- Cylinder of a free-piston air motor, clamped end to end in a sleeve of 29 mm bore. Make 6,000 a year.
- Datum: front face.
- Front: gasket 0.5 mm thick and a 17.96 mm spigot entering 1.5 mm.
- Piston: 17.97 mm across, 8 mm long, sealing by fit. Its front face can come forward to 3 mm; its rear face must be able to reach 25 mm, where a rubber disc, 18.8 mm across and 2 mm thick, stops it.
- Behind: a valve whose 8 mm boss closes the rear air port, and a 2.5 mm feed hole 11.7 mm above the axis, bringing air for the front of the piston.
- Two 2 mm spring pins align the valve, 11.7 mm from the axis, at 35 and 200 degrees from the top, clockwise seen from the rear.
- Exhaust leaves to left and right, then rearward inside the sleeve.
- The working stroke is rearward. 6.3 bar, oil mist.

The bore is a seal as well as a guide, so the part is turned and milled in 16MnCr5, hardened and ground to 18 mm. It is 30 mm long: room for the piston, a 2.15 mm groove that snaps round the rubber disc, and a 3 mm rear wall with a 7 mm port, which the 8 mm boss covers.

Two flats 22 mm apart open the exhaust ways and leave 2 mm of wall, 1.6 mm at the disc's groove. The 7 mm exhaust ports come out on them. At 7 mm they are nearly as wide as the piston is long, so both ends are shut together for no more than 1 mm of travel. They sit 13 mm from the front, 1 mm ahead of mid-room, which gives the rearward working stroke the longer air cushion.

The feed hole runs the whole length, and a notch 4 mm deep joins it to the bore in front.

The model, in FreeCAD:

```python
"""Cylinder."""

import FreeCAD as App
import Part
from FreeCAD import Vector
from math import cos, radians, sin

EDGE = 0.3
GLAND_W = 2.15
BORE = 18
PISTON_L = 8
STACK_D, STACK_FLATS = 28.9, 22
REAR_BUMPER_D = 18.8
CYLINDER_L, CYLINDER_WALL, REAR_PORT_D = 30, 3, 7
EXHAUST_D = PISTON_L - 1  # nearly as wide as the piston is long, so that it can't flutter with the front chamber shut
EXHAUST_AT = 13  # ahead of the middle, so that the longer cushion meets the cutting stroke
FEED_D = 2.5
FEED_R = 11.7
NOTCH_W = 3.2
NOTCH_R = 11.4
NOTCH_DEPTH = 4
PIN_D = 2
PIN_DEPTH = 7
PIN_ANGLES = (35, 200)
PINS = [(FEED_R * sin(radians(angle)), FEED_R * cos(radians(angle))) for angle in PIN_ANGLES]


def feed_passage(notch_x, depth):
    """The lengthwise hole to the front of the piston, and the notch that joins it to the bore."""
    hole = Part.makeCylinder(FEED_D / 2, CYLINDER_L, Vector(0, 0, FEED_R), Vector(1, 0, 0))
    right = Vector(notch_x, NOTCH_W / 2, NOTCH_R)
    top = Vector(notch_x, 0, NOTCH_R + NOTCH_W / 2)
    left = Vector(notch_x, -NOTCH_W / 2, NOTCH_R)
    down = Vector(0, 0, -2 * 3)
    sides = Part.makePolygon([left, left + down, right + down, right])
    outline = Part.Wire([Part.Arc(right, top, left).toShape()] + sides.Edges)
    notch = Part.Face(outline).extrude(Vector(depth, 0, 0))
    return hole.fuse(notch)


wall_x = CYLINDER_L - CYLINDER_WALL
bumper_x = wall_x - GLAND_W
section = [
    (0, BORE / 2 + EDGE),
    (EDGE, BORE / 2),
    (bumper_x, BORE / 2),
    (bumper_x, REAR_BUMPER_D / 2),
    (wall_x, REAR_BUMPER_D / 2),
    (wall_x, REAR_PORT_D / 2),
    (CYLINDER_L, REAR_PORT_D / 2),
    (CYLINDER_L, STACK_D / 2 - EDGE),
    (CYLINDER_L - EDGE, STACK_D / 2),
    (EDGE, STACK_D / 2),
    (0, STACK_D / 2 - EDGE),
]

exhaust = Part.makeCylinder(
    EXHAUST_D / 2, 2 * STACK_D, Vector(EXHAUST_AT, -STACK_D, 0), Vector(0, 1, 0)
)
pin_holes = [
    Part.makeCylinder(PIN_D / 2, PIN_DEPTH, Vector(CYLINDER_L - PIN_DEPTH, y, z), Vector(1, 0, 0))
    for y, z in PINS
]

profile = Part.makePolygon([Vector(x, r, 0) for x, r in section + section[:1]])
cylinder = Part.Face(profile).revolve(Vector(0, 0, 0), Vector(1, 0, 0), 360)
flats = Part.makeBox(
    3 * CYLINDER_L,
    STACK_FLATS,
    2 * STACK_D,
    Vector(-CYLINDER_L, -STACK_FLATS / 2, -STACK_D),
)
cylinder = cylinder.common(flats)
cylinder = cylinder.cut(feed_passage(0, NOTCH_DEPTH))
cylinder = cylinder.cut(exhaust)
for pin_hole in pin_holes:
    cylinder = cylinder.cut(pin_hole)

result = cylinder.removeSplitter()
Part.show(result)
```
